Four of these go on each drone, two to a rotor, so we need 400,000 a year. The rotor turns clockwise seen from above.

Each blade swings freely on a shoulder screw 5.2 mm from the rotor's axis. The shoulder is 2.6 mm across and 2.8 mm long, standing on the flat top of the motor; the head is 3.6 mm across and 1 mm high. The twin blade's screw is 10.4 mm away, and both blades must fold to lie side by side. The next rotor's axis is 128 mm off and its blades are as long.

One rotor lifts 0.44 N at 7,350 rpm in hover and 0.94 N at 10,700 rpm. Blades will hit furniture. Owners replace them at home and must not confuse them with the opposite hand.

With axes 128 mm apart, a tip must stay inside 64 mm. This one reaches 60.9 mm, which leaves about 6 mm between neighbours.

PA6 is tough and bends in a strike where a stiffer plastic would snap. At this quantity it is injection moulded.

Chord peaks near 17 mm, 20 mm out from the pin. The blade angle falls from 14.5° there to 9° at the tip, where the air meets it faster. Thickness drops from 1.5 to 0.8 mm outward, which keeps mass near the pin. About 0.9 g at 28 mm radius and 1,120 rad/s pulls with some 32 N. Over roughly 6 mm² beside the root that is 5 MPa.

The root is 7.8 mm across, so two roots pass with 2.6 mm between them. The screw's head lies sunk in it, with 0.2 mm of end play so that the blade swings out freely. A small pip underneath marks the clockwise hand.

The model, in CadQuery:

```python
"""Propeller blade CW.

The origin lies on the shoulder screw's axis, level with the motor's flat top; z points up, and the rotor's axis is at x = -5.2.
"""

import math
import cadquery as cq

ROOT_D = 7.8
ROOT_H = 3.8
BLADE_EDGE = 0.5
BLADE_PLAY = 0.2
PIN_D = 2.6
PIN_L = 2.8
PIN_HEAD_D = 3.6
BLADE = [(2.4, 2.2, -2.2, 2.8, 10, 1.5), (7, 4.8, -4, 3.4, 14, 1.4), (13, 7.2, -7.2, 3.9, 14, 1.3), (20, 7.6, -9.3, 3.9, 14.5, 1.2), (29, 6.9, -9.8, 3.5, 13.5, 1.1),
         (38, 6, -8.8, 3.1, 12, 1), (47, 5.1, -7.2, 2.8, 10.5, 0.9), (55.5, 4.1, -5.2, 2.5, 9, 0.8)]
CAMBER_STATIONS, CAMBER = (0, 0.15, 0.4, 0.7, 1), (0, 0.6, 1, 0.72, 0)
PIP_D = 1.6
BLADE_PIP = (7, 0.4, 1.4)
SIDES = (1, -1)


def tan(angle):
    return math.tan(math.radians(angle))


def camber_line(row, rise=0.0, swell=0.0):
    """Five points from the leading to the trailing edge; rise lifts them all, swell the middle."""
    span, lead, trail, height, pitch, _ = row
    chord = lead - trail
    return [cq.Vector(span, lead - t * chord, height - t * chord * tan(pitch) + rise + bulge * (0.035 * chord + swell))
            for t, bulge in zip(CAMBER_STATIONS, CAMBER)]


def left_blade():
    sections = []
    for row in BLADE:
        top, under = (camber_line(row, s * BLADE_EDGE / 2, s * (row[5] - BLADE_EDGE) / 2) for s in SIDES)
        upper_skin, lower_skin = (cq.Edge.makeSpline(line, parameters=CAMBER_STATIONS) for line in (top, under))
        sections.append(cq.Wire.assembleEdges([
            upper_skin,
            cq.Edge.makeLine(top[-1], under[-1]),
            lower_skin,
            cq.Edge.makeLine(under[0], top[0]),
        ]))
    skin = cq.Workplane(obj=cq.Solid.makeLoft(sections))

    pip_h = 1.1
    pip = cq.Workplane(obj=cq.Solid.makeCone(
        PIP_D / 2, PIP_D / 2 - pip_h * tan(10), pip_h,
        cq.Vector(BLADE_PIP[0], BLADE_PIP[1], BLADE_PIP[2] + pip_h), cq.Vector(0, 0, -1)))

    pin_hole = cq.Workplane("XY").circle((PIN_D + BLADE_PLAY) / 2).extrude(ROOT_H)
    head_hole = (cq.Workplane("XY").workplane(offset=PIN_L - BLADE_PLAY)
                 .circle((PIN_HEAD_D + 0.3) / 2).extrude(ROOT_H - PIN_L + BLADE_PLAY))

    return (skin
            .union(cq.Workplane("XY").circle(ROOT_D / 2).extrude(ROOT_H))
            .union(pip)
            .cut(pin_hole)
            .cut(head_hole))


result = left_blade().mirror("XZ")
```
